- Pivot for a spring leaf that holds specimens on a microscope stage. The leaf swings with it by hand and must not lift out.
- Datum: the deck's top face, on the pivot axis.
- Deck hole: 4 mm reamed, straight through to a boss face 15 mm below the deck. Another 21 mm is free beneath that.
- Leaf: 0.6 mm thick with a 3.2 mm hole in a 9 mm eye. Its underside must sit 2 mm above the deck.
- A 9 mm nut with a blind M3 thread, 4.5 mm deep, clamps the leaf from above.
- Load: a finger lifting the leaf's tip pulls with up to 2.4 N, 80 mm from the axis.
- Wiped with water and 70% ethanol.
- Two per stand, 6,000 a year.

Everything here is round and on one axis, so the post is turned in one piece from free-cutting brass, then chromed.

The pin is 3.96 mm for a free turn in the 4 mm hole. It uses the full 15 mm of the hole: the finger's 2.4 x 80 = 192 N mm then becomes a side force of only about 13 N at each end. Below the boss a 3.2 mm groove takes an E-clip, which leaves 0.4 mm of end play. The pin runs 2 mm past the groove and ends in a lead-in.

An 8 mm collar, 2 mm high, rests on the deck and sets the leaf's height. Above it an M3 stud rises 4.3 mm. Its first 1.3 mm is relieved to 2.3 mm; the leaf takes up 0.6 mm of that, so the nut clamps before it reaches the thread's end. The finger's load bends the pin most just under the collar, with at most 192 / 6.1 = 31 MPa.

The part in CadQuery (millimetres):

```python
"""Clip post."""

import cadquery as cq

play = 0.04  # running fits, off the shaft
deck_z = 40
rib_z = 25
post_pin = 4
post_collar = 2


def cut_groove(part, d, z, width):
    return part.cut(turned((d, z), (d + 20, z), (d + 20, z + width), (d, z + width)))


def turned(*points):
    """A solid of revolution about z from its (diameter, z) corners."""
    return (
        cq.Workplane("XZ")
        .polyline([(d / 2, z) for d, z in points])
        .close()
        .revolve(360, (0, 0), (0, 1))
    )


post_ring = (3.2, rib_z - deck_z - 1, 0.7)  # groove for an E-clip DIN 6799 - 3.2 under the base's boss
post_low = post_ring[1] - 2
post_top = post_collar + 4.3
post_d = 8
post_groove = (2.3, post_collar, 1.3)
post_stud = [(2.2, post_top), (3, post_top - 0.4), (3, post_collar), (post_d, post_collar)]
post_pin_profile = [(post_pin - 1, post_low), (post_pin - play, post_low + 0.5), (post_pin - play, 0), (post_d, 0)]

part = turned((0, post_low), *post_pin_profile, *reversed(post_stud), (0, post_top))
part = cut_groove(part, *post_groove)
part = cut_groove(part, *post_ring)

result = part
```
